- Sits under the heads of the two M8 cap screws that lock a track's tension fork to the hull. The fork slides under it when the track is adjusted.
- Datum: midpoint between the screws. They stand 26 mm apart, across the sliding direction; heads are 13 mm in diameter.
- The fork is 6061-T6 aluminium. Each screw passes a slot 9 mm wide that runs in the sliding direction.
- Each screw is tightened to 25 kN.
- Free room at both ends of the fork's travel: 18 mm along the slide, 48 mm across it. The room is a pocket in the fork, 48 mm square with corners of 10 mm radius, and the fork travels 30 mm.
- Outdoors, in mud and water, beside the track.
- 80 a year.

A bare 13 mm head over a 9 mm slot touches the fork on only about 26 mm². At 25 kN that is over 900 MPa, and the aluminium would crush. One plate under both heads spreads the load.

It is 46 × 16 mm with round ends, which leaves 1 mm at each side of the room and 0.6 mm in its corners. Less the two slots it bears on roughly 390 mm², so 50 kN presses with about 130 MPa, or nearer 150 once the edges are rounded. 6061-T6 takes that.

I cut it by laser from 4.76 mm stainless 304, which stands the mud without a coating that the screw heads would scrape off. The holes are 8.4 mm, a fine clearance, so the plate stays centred under both heads. Tumbling takes off the sharp edges that would score the fork.

The part in build123d (millimetres):

```python
"""Fork clamp. Bridges both slots under the screws' heads: at 25 kN a screw it presses on the fork with 150 MPa.
The midpoint between the screws lies at x = -110, y = 0. The fork slides along x; the face at z = 0 lies on it."""

from build123d import *

SHEET = 4.76
FORK_CLAMP_AT, FORK_CLAMP = -110, (16, 46)
FORK_SLOTS = [(FORK_CLAMP_AT, -13), (FORK_CLAMP_AT, 13)]


def disc(d, *points):
    with BuildSketch() as sketch:
        with Locations(*(points or [(0, 0)])):
            Circle(d / 2)
    return sketch.sketch


def slot(length, width, *points, turn=0):
    with BuildSketch() as sketch:
        with Locations(*(points or [(0, 0)])):
            SlotOverall(length, width, rotation=turn)
    return sketch.sketch


WAY = {"x": Vector(1, 0, 0), "y": Vector(0, 1, 0), "z": Vector(0, 0, 1)}


def across(axis, level):
    if isinstance(axis, Plane):
        return axis.offset(level)
    return {"x": Plane.YZ.offset(level), "y": Plane.XZ.offset(-level), "z": Plane.XY.offset(level)}[axis]


def along(axis):
    return axis.z_dir if isinstance(axis, Plane) else WAY[axis]


def pad(sketch, start, end, axis="z", mode=Mode.ADD):
    extrude(across(axis, start) * sketch, amount=end - start, dir=along(axis), mode=mode)


def cut(sketch, start, end, axis="z"):
    pad(sketch, start, end, axis, Mode.SUBTRACT)


def holes(points, d, start, end, axis="z"):
    cut(disc(d, *points), start, end, axis)


with BuildPart() as part:
    pad(slot(*FORK_CLAMP[::-1], (FORK_CLAMP_AT, 0), turn=90), 0, SHEET)
    holes(FORK_SLOTS, 8.4, 0, SHEET)  # ISO 273, fine

result = part.part
```
